A disinfection robot looks out through a slot across the front of its base. You design the slot's floor and whatever closes it at the back, 1,000 a year. Datum: middle of the slot's front edge, on the floor's top face.

The steel base below is 360 mm wide, with front corners of R13.5, and its upper edge carries your part. A laser scanner, 80 mm across and 43 high, stands 54 mm behind the front edge. It has four M3 threads in its base, on a 56 mm circle at 45 degrees. Its lead, 4 mm thick, goes down through the centre. It scans 31 mm above the floor and must see out at the front and both sides.

The base's roof has its underside 76 mm up. At 222 mm behind the front edge it needs support, up to 220 N. Electronics behind that line must be shielded from mist and splashes.

One bent sheet gives both surfaces without a seam between them: a floor 360 mm wide and a back wall that rises 76 mm, 222 mm behind the front edge. It is 1.5 mm DC01, laser cut with one bend, welded to the base's edge, and powder coated with the body.

The wall does two jobs. It shuts the electronics off from the slot, and it props the roof. Nothing stands under it between the base's sides, so it works as a beam on edge, 360 mm long and 76 mm deep. 220 N in its middle gives 220 × 360 / 4 = 19,800 N mm, which on 1.5 × 76² / 6 = 1,444 mm³ is 14 MPa. DC01 yields at 140 MPa or more, so the sheet's thickness is ample.

The front and both sides have no flange: they rest on the base's edge, and the scanner's view stays open. The front corners are rounded to 13.5 mm to follow the base. Four 3.4 mm holes take the scanner's screws from below, and a 16 mm hole in their centre lets its lead through.

The model, in build123d:

```python
"""Slot floor."""

import math
from functools import cache
from build123d import *

THIN = 1.5
THICK = 2
CLEAR = {3: 3.4, 4: 4.5, 5: 5.5, 6: 6.6}
BUSH_D = 16
HALF_W, HALF_L, CORNER_R = 180, 246, 13.5
SLOT_Z = 277
SHELF_Z = 355
SLOT_Y = -24
LIDAR_Y = -192
LIDAR_PCD = 56
CUT = Mode.SUBTRACT


def circle_of(d, count, start=0):
    return [(d / 2 * math.cos(a), d / 2 * math.sin(a)) for a in (math.radians(start + 360 * k / count) for k in range(count))]


def bent(plane, t, points, inside=None):
    """The section of a bent strip: the points run along one face, and the metal lies to their left."""
    inside, points = inside or t, [Vector(*p) for p in points]
    lefts = [Vector(0, 0, 1).cross(b - a).normalized() for a, b in zip(points, points[1:])]
    other = [p + (a + b) * (t / (1 + a.dot(b))) for p, a, b in zip(points, lefts[:1] + lefts, lefts + lefts[-1:])]
    with BuildSketch(plane) as section:
        Polygon(*points, *reversed(other), align=None)
        for k in range(1, len(points) - 1):
            turns_left = lefts[k - 1].cross(lefts[k]).Z > 0
            fillet(section.vertices().sort_by_distance(points[k])[0], inside + t * turns_left)
            fillet(section.vertices().sort_by_distance(other[k])[0], inside + t * (not turns_left))
    return section.sketch


def pierce(plane, d, spots, reach=6):
    with BuildSketch(plane) as holes:
        with Locations(*spots):
            Circle(d / 2)
    extrude(holes.sketch, amount=reach, both=True, mode=CUT)


LIDAR_SCREWS = [(x, LIDAR_Y + y) for x, y in circle_of(LIDAR_PCD, 4, 45)]


@cache
def make_slot_floor():
    """Floor and back wall of the lidar slot, from the floor's top face; the origin lies 246 behind the middle of the slot's front edge, and y points to the rear."""
    rise = SHELF_Z - THICK - SLOT_Z
    with BuildPart() as floor:
        extrude(bent(Plane.YZ, THIN, [(-HALF_L, -THIN), (SLOT_Y + THIN, -THIN), (SLOT_Y + THIN, rise)]), amount=HALF_W, both=True)
        fillet(floor.edges().filter_by(Axis.Z).group_by(Axis.Y)[0], CORNER_R)
        pierce(Plane.XY, CLEAR[3], LIDAR_SCREWS)
        pierce(Plane.XY, BUSH_D, [(0, LIDAR_Y)])
    return floor.part


result = make_slot_floor()
```
